- Job: the wired half of a gimbal motor. It carries the stator and rides on the shaft's bearings, and a 2 mm link is screwed to it.
- Datum: mounting face z 0 and motor axis.
- Bearings: two, 9 mm outside, with a sleeve between; the stack fills z 1.5 to 11. The link's weight must not pull the base off them.
- Stator: 11 mm bore, z 5.7 to 11.9. Its windings hang down to z 4.6.
- Lead holder: 9.2 × 2.9 mm with round ends, centred at y 10.1, reaching down to z 2.2. Three leads go outwards from there.
- Link: four M2 clearance holes on a 9 mm square; locating holes 2.05 mm wide and 1 mm deep at x ±9, y −3.
- Rotor: 28 mm across, from z 4.5 up. Its 7.6 mm hub comes down to z 11.2, and the boss above it to z 12.2.
- A landing puts 104 N on the lower bearing.
- 3,000 a year.

Both bearings must share one line, so they and the sleeve go into a single plain bore from the mounting face. At z 11 an 8.2 mm lip stops them. When the link pulls, this lip hangs on the bearing stack, and the rotor's 7.6 mm hub still passes through it.

The bore inside and the stator outside leave a tube wall of about 1 mm. A shoulder 11.8 mm across sets the stator's height at z 5.7. The flange is 28 mm across and 4.2 mm thick, 0.3 mm short of the rotor.

A round-ended slot, 9.5 × 3.2 mm, clocks the lead holder, and a notch 3.3 mm high lets the leads out. Four M2 threads take the link's screws. Two 2 mm dowel holes lie off the middle, so the link fits one way only.

The part is turned from 6061-T6. Notch and holes are milled while the tube is still solid; face and bearing bore are cut last, together.

The part in build123d (millimetres):

```python
"""Motor base. Both bearings and their sleeve go into one plain bore from the mounting face, as far as the lip, which keeps the link from coming off them."""

from build123d import *

M2 = 2
M2_TAP_DRILL = 1.6
EDGE = 0.3  # edge breaks and lead-ins
DOWEL_D = 2
MOTOR_DOWELS = ((-9, -3), (9, -3))  # off the middle, so that a link fits one way only
MOTOR_D = 28
BOLT_SQUARE = 9
BASE_H, BASE_BEVEL, NOTCH_W, NOTCH_H = 4.2, 0.8, 9.5, 3.3
NOTCH_FROM, NOTCH_R, BASE_THREAD_L, BASE_DRILL_L = 8.5, 1.6, 3.8, 4.6
TUBE_D, TUBE_SHOULDER_D, TUBE_TOP, LIP_BORE = 11, 11.8, 11.7, 8.2
BEARING_D = 9
BEARING_TOP = 11
STACK_Z = 5.8
COAT = 0.1
GLUE_PLAY = 0.04
BEARING_PRESS = 0.008
CORE_Z = STACK_Z - COAT
HOLDER_Y = NOTCH_FROM + NOTCH_R
FROM_Y = (Align.CENTER, Align.MIN)


def turned(*profile):
    """The half section (radius, z) of a round piece."""
    with BuildSketch(Plane.XZ) as section:
        with BuildLine():
            Polyline(*profile, close=True)
        make_face()
    return section.sketch


STATOR_SEAT_D = TUBE_D - GLUE_PLAY
BEARING_SEAT_D = BEARING_D - BEARING_PRESS

rim, tube, seat, lip = MOTOR_D / 2, STATOR_SEAT_D / 2, BEARING_SEAT_D / 2, LIP_BORE / 2
with BuildPart() as base:
    revolve(turned((seat + EDGE, 0), (rim - BASE_BEVEL, 0), (rim, BASE_BEVEL), (rim, BASE_H - EDGE), (rim - EDGE, BASE_H),
                   (TUBE_SHOULDER_D / 2, BASE_H), (TUBE_SHOULDER_D / 2, CORE_Z), (tube, CORE_Z), (tube, TUBE_TOP - EDGE), (tube - EDGE, TUBE_TOP),
                   (lip, TUBE_TOP), (lip, BEARING_TOP), (seat, BEARING_TOP), (seat, EDGE)), Axis.Z)
    with BuildSketch():
        with Locations((0, NOTCH_FROM)):
            RectangleRounded(NOTCH_W, rim, NOTCH_R, align=FROM_Y)
    extrude(amount=NOTCH_H, mode=Mode.SUBTRACT)
    with BuildSketch():
        with Locations((0, HOLDER_Y)):
            SlotOverall(NOTCH_W, 2 * NOTCH_R)
    extrude(amount=BASE_H, mode=Mode.SUBTRACT)
    with Locations(Rot(180, 0, 0)):
        with GridLocations(BOLT_SQUARE, BOLT_SQUARE, 2, 2):
            Hole(M2_TAP_DRILL / 2, BASE_DRILL_L)
            Hole(M2 / 2, BASE_THREAD_L)
    with Locations(*MOTOR_DOWELS):
        Hole(DOWEL_D / 2)

result = base.part
```
